We need the screw for a contactor's control terminals, 1.2 million a year. It draws a 1 mm clamp plate, with a 2.7 mm hole and ribs 0.25 mm high, down on wires up to 2.2 mm thick. The plate has to stay on the screw, and the screw in the contactor.

Heights are from the face of the tapped strap. The M3 x 0.5 thread runs 3.0 mm down from there, and the well below ends at 5.3 mm. Above, a plastic roof has its underside at 7.6 mm, with a 6.2 mm hole for the screwdriver. The roof is only snapped on, so a screw that is backed out must not push it off. Delivered open, the plate's ribs must clear the strap by 3 mm.

Fitters use cross or flat blades. The cabinet air is at 55 °C and may be damp.

An M3 screw in this number is cold headed from 23MnB4 steel, thread rolled, hardened and zinc plated.

The head is 6.4 mm across, wider than the 6.2 mm hole, so the screw can't fall out. Under it a plain neck, 2.5 mm thick and 1.2 mm long, carries the plate. The plate goes over the blank, about 2.6 mm thick, before the thread is rolled; the 3 mm thread then can't pass its 2.7 mm hole.

The length under the head is 6 mm. On the thickest wire 6 - 1 - 0.25 - 2.2 = 2.55 mm reaches into the strap. Less the 0.5 mm point, that is four full turns. With no wire it goes 4.75 mm deep and clears the well's end.

Backed out, the thread lets go when the head's top is at 8.2 mm, 0.6 mm above the roof's underside. The head's edge is rounded to 1.2 mm and enters the hole by almost 0.7 mm, so it doesn't lift the roof. The head has a cross and a slot.

The part in CadQuery (millimetres):

```python
"""Coil screw, head up. Here z = 0 is the underside of the head, not the strap's face."""

import cadquery as cq

PLAY = 0.2
COIL_THREAD = (3, 0.5)
COIL_SCREW = (COIL_THREAD, 6.4, 2.2, 6)
HEAD_R, CROSS, SLOT, CONE = 1.2, (4, 1.1, 1.6), (0.8, 0.9), (1.3, 0.3, 2)  # across, arm, depth; width, depth; radii, depth
PLATE_T = 1
NECK, NECK_L, POINT = 0.5, PLATE_T + PLAY, 0.5  # the neck is so much thinner than the thread


def cross_outline():
    tip, arm = CROSS[0] / 2, CROSS[1] / 2
    quarter = [(tip, -arm), (tip, arm), (arm + 0.45, arm), (arm, arm + 0.45)]
    return [(x * c - y * s, x * s + y * c) for c, s in ((1, 0), (0, 1), (-1, 0), (0, -1)) for x, y in quarter]


def make_screw(thread, head_d, head_h, length):
    """A pan head with cross and slot, over a plain neck for the clamp plate."""
    screw = (
        cq.Workplane("XY")
        .circle(head_d / 2)
        .extrude(head_h)
        .faces(">Z")
        .edges()
        .fillet(HEAD_R)
        .faces("<Z")
        .workplane()
        .circle((thread[0] - NECK) / 2)
        .extrude(NECK_L)
        .faces("<Z")
        .workplane()
        .circle(thread[0] / 2)
        .extrude(length - NECK_L)
        .faces("<Z")
        .edges()
        .chamfer(POINT)
    )
    top = cq.Workplane("XY", origin=(0, 0, head_h))
    cone = cq.Solid.makeCone(CONE[1], CONE[0], CONE[2], pnt=cq.Vector(0, 0, head_h - CONE[2]))
    cross = top.polyline(cross_outline()).close().extrude(-CROSS[2])
    slot = top.rect(2 * head_d, SLOT[0]).extrude(-SLOT[1])
    return screw.cut(cq.Workplane(obj=cone)).cut(cross).cut(slot)


result = make_screw(*COIL_SCREW)
```
